A small slip ring carries current to a robot's gripper. Its body must be held still over the wrist's turning pulley.

Datum: wrist axis and the tops of two standoffs; x along the forearm, away from the elbow.

- Standoffs with M3 threads at (-58, ±33.3).
- Slip ring on the axis: body 8.5 mm diameter, going down through the mount. Its 20 mm flange lies on top, with M2 clearance holes at y ±7.5. The body rises 4.5 mm above the flange's seat.
- The lid is 6.9 mm above the datum.
- Below, the pulley turns with a radius of 26.5 mm, its screw heads 1.2 mm under the datum.
- Load: the ring's slight drag and tugs from its thin leads, about 1 N. The rotor runs in a soft sleeve and forgives small errors.
- It must come off from above for repairs. 600 a year.

The standoffs are 58 mm from the axis, so this is a flat cantilever in a thin gap. The lid leaves 6.9 - 4.5 = 2.4 mm for it, and below there is nothing to spare. A 2 mm sheet fits, with 0.4 mm left over the slip ring. No nut or bend can hang underneath, because the pulley's screws pass 1.2 mm below.

So the M2 threads are cut in the sheet itself. In 2 mm they have five turns, which is why the sheet is 304 stainless and not aluminium. It is also stiffer: the 24 mm wide tongue bends about 0.02 mm under 1 N.

The blank is a T, laser cut with R4 corners. A 10 mm crossbar reaches both standoffs through 3.4 mm holes, and the tongue runs 10 mm past the axis. The 9 mm hole leaves 0.25 mm round the slip ring's body, so it can settle on its rotor before its screws are tightened.

The part in FreeCAD (millimetres):

```python
"""Slip ring bracket. x is counted from the elbow's axis, 210 mm behind the wrist's; z = 0 is the underside, on the standoffs."""

import math
import FreeCAD as App
import Part
from FreeCAD import Vector

CLEARANCE = {2: 2.4, 2.5: 2.9, 3: 3.4, 4: 4.5, 5: 5.5}  # ISO 273 medium


def both_y(*points):
    return [(x, side * y) for x, y in points for side in (-1, 1)]


def span(x0, x1, y0, y1, height):
    """A plate on z = 0, by its edges."""
    return Part.makeBox(x1 - x0, y1 - y0, height, Vector(x0, y0, 0))


SLIP_RING_D = 8.5
FOREARM_LENGTH = 210
FOREARM_ROOT_R = 56
FOREARM_TIP_R = 35.5
FOREARM_BOARD_POSTS = (116, 152)
POST_INSET = 8


def half_width(x, inset):
    slope = math.asin((FOREARM_ROOT_R - FOREARM_TIP_R) / FOREARM_LENGTH)
    return (FOREARM_ROOT_R - inset - x * math.sin(slope)) / math.cos(slope)


def side_posts(places):
    return both_y(*[(x, half_width(x, POST_INSET)) for x in places])


BRACKET_FEET = side_posts(FOREARM_BOARD_POSTS[1:])
BRACKET_T = 2
SLIP_FLANGE_SCREWS = both_y((FOREARM_LENGTH, 7.5))
SLIP_FLANGE_SCREW_D = 2

x, y = BRACKET_FEET[1]
bracket = span(x - 5, x + 5, -y - 4, y + 4, BRACKET_T)
bracket = bracket.fuse(span(x, FOREARM_LENGTH + 10, -12, 12, BRACKET_T)).removeSplitter()
corners = [e for e in bracket.Edges if e.BoundBox.ZLength > BRACKET_T / 2]
bracket = bracket.makeFillet(4, corners)

holes = [(px, py, CLEARANCE[3] / 2) for px, py in BRACKET_FEET]
holes.append((FOREARM_LENGTH, 0, SLIP_RING_D / 2 + 0.25))
holes += [(px, py, SLIP_FLANGE_SCREW_D / 2) for px, py in SLIP_FLANGE_SCREWS]
for px, py, r in holes:
    bracket = bracket.cut(Part.makeCylinder(r, BRACKET_T + 2, Vector(px, py, -1)))

result = bracket
Part.show(result)
```
